The tail of our towing robot is a 3 mm steel plate, too thin for the hitch that is welded to its outside. I need a rib inside the hull, one for each leg of the hitch.

Heights are from the floor's upper face, widths from the hull's centre plane. The hitch's legs are 4 mm thick, centred 90 mm to each side, and meet the plate from 197 to 277 mm up. Each can bring in 130 N m, pulling at its top and pushing at its foot. The deck's frame lies 279 mm above the floor. Floor, tail plate and deck frame are all weldable steel.

The same two ribs carry the electrics panel, about 3 kg. Its back stands 30 mm ahead of the tail plate, and its M6 screws sit 75 mm to each side, at 29.5 and 249.5 mm up. They can only be reached from the front. 200 ribs a year.

A rib that ended at the hitch would only move the bending to another spot in the thin plate. So this one runs the full 279 mm, and hands the load to the floor and the deck frame.

I saw it from 30 × 30 × 3 mm angle in S235. One leg stands on edge against the tail plate, directly behind the hitch's leg, so push and pull go straight into it. Welded together, rib and plate make a section 33 mm deep in place of 3 mm.

The other leg turns inward, parallel to the tail and 30 mm ahead of it, which is just where the panel needs a flat seat. It has two 8 mm holes, 16.5 mm from the heel and 220 mm apart, for M6 weld nuts, since nobody can hold a nut behind it. Stock angle gives both faces without a bend, so the only work is a saw cut and two holes.

The model, in CadQuery:

```python
"""Tail rib. It backs a leg of the hitch shelf from floor to deck, and carries the electrics panel.

The origin lies on the angle's heel at half height: 139.5 mm above the floor and 91.5 mm from the hull's centre plane.
X runs from the panel's seat back to the tail plate, y toward the centre plane, z along the rib."""

import cadquery as cq

WELD_NUT = {6: (8, 11, 10, 8.5), 8: (10.5, 14, 14, 12.5)}  # closed end: hole, across, high, thread
WASHER_T = {4: 0.8, 5: 1, 6: 1.6, 8: 1.6, 10: 2, 12: 2.5, 16: 3}
DECK_Z = 415
INSIDE_Z = 128
PLATE_T = 3
GASKET_FITTED = WASHER_T[10]
FRAME_T = 3
RIB_LEG = 30
FRAME_Z = DECK_Z - PLATE_T - GASKET_FITTED
PANEL_Z = (INSIDE_Z + FRAME_Z - FRAME_T) / 2
PANEL_SCREWS = (150, 220)
RIB_Y = 91.5


def angle_section(leg, t):
    return cq.Workplane("XY").polyline([(0, 0), (leg, 0), (leg, t), (t, t), (t, leg), (0, leg)]).close()


RIB_NUTS = [(RIB_Y - PANEL_SCREWS[0] / 2, s * PANEL_SCREWS[1] / 2) for s in (1, -1)]

nut_holes = cq.Workplane("YZ").pushPoints(RIB_NUTS).circle(WELD_NUT[6][0] / 2).extrude(FRAME_T)
rib = angle_section(RIB_LEG, FRAME_T).extrude(PANEL_Z - INSIDE_Z, both=True).cut(nut_holes)

result = rib
```
